A wok's handle is a 12 mm steel rod with a hard plastic grip slid over it. The end piece keeps the grip on and lets the wok hang from a hook.

- The grip's end face is 26 mm across.
- The rod ends 0.5 mm inside that face. It has an M6 thread on its axis, 15 mm deep in a 19 mm hole.
- The piece must press on the grip and not on the rod, so that the grip can't rattle.
- A hook up to 8 mm thick passes crosswise.
- The empty wok weighs about 2 kg.
- Hot, greasy hands and daily washing; no coating that can flake into food.
- 800 pieces a year.

Turned from 304 bar and polished, the cap needs no plating that could flake. Body and stud are one piece, so there is no joint to trap grease.

The M6 stud is 12 mm long. As the rod ends 0.5 mm inside the grip, 11.5 mm of it enters, short of the 15 mm thread. The cap's shoulder therefore meets the grip before the stud can bottom, and it clamps the plastic. A relief under the shoulder lets the thread run out without holding the face off.

The body is 26 mm across to meet the grip flush, and 31 mm long. A waist of 22 mm runs round its middle. A 10 mm hole goes straight through the waist, 17.5 mm from the grip, and takes the 8 mm hook with room to swing. It leaves 6 mm of steel at each side, ample for the 20 N of a hanging wok. The outer edge has a 1 mm chamfer for the hand.

The model, in OpenSCAD:

```openscad
// Handle cap.

$fn = 96;

RELIEF = 2.5;
GRIP_D = [22, 26];
CAP_L = 31;
CAP_STUD = [6, 12];
CAP_EYE = 10;
CAP_EYE_Z = 17.5;
CAP_WAIST = [7, 28];
CAP_WAIST_DEEP = 2;

// Half section of a threaded stud under z = 0, with its chamfer and relief.
function stud(d, length) = [
    [0, -length],
    [d / 2 - 0.7, -length],
    [d / 2, 0.7 - length],
    [d / 2, -RELIEF],
    [d / 2 - 0.8, -RELIEF],
    [d / 2 - 0.8, 0]
];

r = GRIP_D[1] / 2;
first = CAP_WAIST[0];
last = CAP_WAIST[1];

difference() {
    rotate_extrude()
        polygon(concat(stud(CAP_STUD[0], CAP_STUD[1]), [
            [r, 0],
            [r, first],
            [r - CAP_WAIST_DEEP, first + 2],
            [r - CAP_WAIST_DEEP, last - 2],
            [r, last],
            [r, CAP_L - 1],
            [r - 1, CAP_L],
            [0, CAP_L]
        ]));

    // to hang the wok by
    translate([0, 0, CAP_EYE_Z])
        rotate([0, 90, 0])
            cylinder(h = 2 * r + 2, d = CAP_EYE, center = true);
}
```
